- Holds the input shaft of a gearbox and sets the backlash of its gears.
- Datum: the housing's mounting face.
- Housing: 32 H7 seat, 5.5 deep; four M5 threads on a 70 circle, on the diagonals. The seat is 0.03 off the centre of that circle, at 72° to the line toward the gear.
- The fitter must be able to move the shaft's axis in steps of about 0.02 mm, over 0.05 mm, without loose shims.
- Bearings: two 20 x 42 x 12, with a 12 mm spacer, from 6 to 42. An M44 x 1 ring nut, 8 wide, holds them.
- Seal 15 x 24 x 5, from -1.5 to 3.5. The 13.9 mm pinion passes through.
- Motor adapter: seats at 34, on a 50 H7 bore 17.5 deep, with M4 screws on a 60 circle at 32°.
- Width: the deck's cut-out is 75.
- Tangential mesh force 1,015 N at peak, 14 mm inside the housing. Up to 60 °C.
- 400 a year.

The axis steps come from the spigot: it is 0.03 mm eccentric, at 72° to the block's side, like the housing's seat. Turned by quarters, the block shifts the shaft from the centre of the screw circle toward the gear by 0, +0.038, +0.019 or -0.019 mm. A square screw pattern allows all four positions, and the spigot holds the setting.

6061 aluminium is light and quick to machine from bar. All the shaft's seats are bored in one chucking, so they share one axis; the block is then milled 60 square and anodised.

The bearing seat is 41.98, or 0.02 tight. Heated by 40 K, aluminium outgrows the steel ring by 0.019, so the fit is only just tight. Lengthwise the block outgrows the 36 mm stack of rings and spacer by 0.017, which takes most or all of the ring nut's clamping. But the mesh force doesn't go round with the shaft, so it hardly urges the outer ring to turn.

The block's corners are cut back above a 5 mm foot to make room for the M5 heads. A nose of 49.96, 17 high, carries the nut's thread inside and centres the adapter outside. Its wall over the thread is 3 mm.

CAD program (CadQuery, mm):

```python
"""Input block."""

from math import cos, radians, sin
import cadquery as cq

BREAK = 0.3  # broken edge
LEAD = 0.5  # lead-in chamfer
SLIP = 0.02  # play of a pilot, taken off the shaft
TIGHT = 0.01  # half the interference of the bearing seat
PITCH = {2.5: 0.45, 3: 0.5, 4: 0.7, 5: 0.8}  # ISO metric coarse
THREAD_RELIEF_W = 2
CLEAR = {2.5: 2.9, 3: 3.4, 4: 4.5, 5: 5.5}  # ISO 273 medium
TOWER, CORNER_D = 60, 79  # side of the block; circle that its corners are turned to
SPIGOT_D = 32
SPIGOT_H = 5
ECCENTRIC, ECCENTRIC_ANGLE = 0.03, 72
BLOCK_H, FOOT_T = 34, 5
WAIST_D, SCOOP_R, SCOOP_AT = 69, 5, 20  # corners relieved for the screws
BLOCK_SCREW, BLOCK_PCD = 5, 70
BEARING_D = 42
BEARING_W = 12
BEARING_Z, BEARING_GAP = 6, 12
BEARING_SEAT_D = BEARING_D - 2 * TIGHT  # still tight when the aluminium is 40 K warmer
STACK_TOP = BEARING_Z + 2 * BEARING_W + BEARING_GAP
RING_NUT_THREAD = 44
SHOULDER_BORE, THROAT_D = 38, 18
IN_SEAL_D = 24
IN_SEAL_W = 5
IN_SEAL_Z = -1.5
NOSE_D, NOSE_H, NOSE_PLAY = 50, 17, 0.04  # h6: holds the upper bearing and centres the adapter; the ring nut swells it by half its play
ADAPTER_ANGLE = 32
ADAPTER_PCD = 60
ADAPTER_SCREW = 4
ADAPTER_TAP = 9


def polar(radius, angle):
    return radius * cos(radians(angle)), radius * sin(radians(angle))


def circle_of(pcd, count, start=0):
    return [polar(pcd / 2, start + 360 * k / count) for k in range(count)]


def turned(*corners):
    """A solid of revolution about Z from the (diameter, z) points of its half section."""
    return (
        cq.Workplane("XZ")
        .polyline([(d / 2, z) for d, z in corners])
        .close()
        .revolve(360, (0, 0), (0, 1))
    )


def tap_drill_depth(size, depth):
    return depth + 3 * PITCH[size]


def tapped_hole(size, depth):
    """A blind thread with its tap drill and a chamfered mouth, entering at z = 0."""
    drill, drilled = size - PITCH[size], tap_drill_depth(size, depth)
    return turned(
        (0, 0), (size + 2 * BREAK, 0), (size, -BREAK), (size, -depth),
        (drill, -depth), (drill, -drilled), (0, -drilled),
    )


def corner_scoops():
    """The four corners that are milled away from the tower for the block screws."""
    spacing = 2 * (SCOOP_AT + TOWER / 4)
    return (
        cq.Workplane("XY", origin=(0, 0, FOOT_T))
        .rarray(spacing, spacing, 2, 2)
        .rect(TOWER / 2, TOWER / 2)
        .extrude(BLOCK_H)
        .edges("|Z")
        .fillet(SCOOP_R)
    )


SPIGOT_AT = polar(ECCENTRIC, ECCENTRIC_ANGLE)
BLOCK_HOLES = circle_of(BLOCK_PCD, 4, 45)
ADAPTER_HOLES = circle_of(ADAPTER_PCD, 4, ADAPTER_ANGLE)
NUT_RELIEF_D, NUT_RELIEF_FROM = RING_NUT_THREAD + 2 * BREAK, STACK_TOP - LEAD
NUT_THREAD_FROM = NUT_RELIEF_FROM + THREAD_RELIEF_W

spigot, nose, top, seal_top = SPIGOT_D - SLIP, NOSE_D - NOSE_PLAY, BLOCK_H + NOSE_H, IN_SEAL_Z + IN_SEAL_W

# Foot and waist
block = (
    turned(
        (0, 0), (CORNER_D, 0), (CORNER_D, FOOT_T - BREAK), (CORNER_D - 2 * BREAK, FOOT_T),
        (WAIST_D, FOOT_T), (WAIST_D, BLOCK_H), (0, BLOCK_H),
    )
    .intersect(cq.Workplane("XY").box(TOWER, TOWER, BLOCK_H, centered=(True, True, False)))
    .cut(corner_scoops())
    .faces(">Z")
    .edges()
    .chamfer(BREAK)
)

# Nose and eccentric spigot
block = block.union(
    cq.Workplane("XY", origin=(0, 0, BLOCK_H))
    .circle(nose / 2)
    .extrude(NOSE_H)
    .faces(">Z")
    .edges()
    .chamfer(LEAD)
).union(
    cq.Workplane("XY")
    .center(*SPIGOT_AT)
    .circle(spigot / 2)
    .extrude(-SPIGOT_H)
    .faces("<Z")
    .edges()
    .chamfer(LEAD)
)

# Thread of the ring nut, bearing seat, seal seat and throat
block = block.cut(
    turned(
        (0, top), (RING_NUT_THREAD, top), (RING_NUT_THREAD, NUT_THREAD_FROM),
        (NUT_RELIEF_D, NUT_THREAD_FROM), (NUT_RELIEF_D, NUT_RELIEF_FROM),
        (BEARING_SEAT_D + 2 * BREAK, NUT_RELIEF_FROM), (BEARING_SEAT_D, NUT_RELIEF_FROM - BREAK),
        (BEARING_SEAT_D, BEARING_Z), (SHOULDER_BORE, BEARING_Z), (SHOULDER_BORE, seal_top),
        (IN_SEAL_D + 2 * LEAD, seal_top), (IN_SEAL_D, seal_top - LEAD),
        (IN_SEAL_D, IN_SEAL_Z), (THROAT_D, IN_SEAL_Z), (THROAT_D, -SPIGOT_H), (0, -SPIGOT_H),
    )
)
block = block.cut(
    cq.Workplane("XY")
    .pushPoints(BLOCK_HOLES)
    .circle(CLEAR[BLOCK_SCREW] / 2)
    .extrude(FOOT_T)
)
adapter_hole = tapped_hole(ADAPTER_SCREW, ADAPTER_TAP)
for x, y in ADAPTER_HOLES:
    block = block.cut(adapter_hole.translate((x, y, BLOCK_H)))

result = block
```
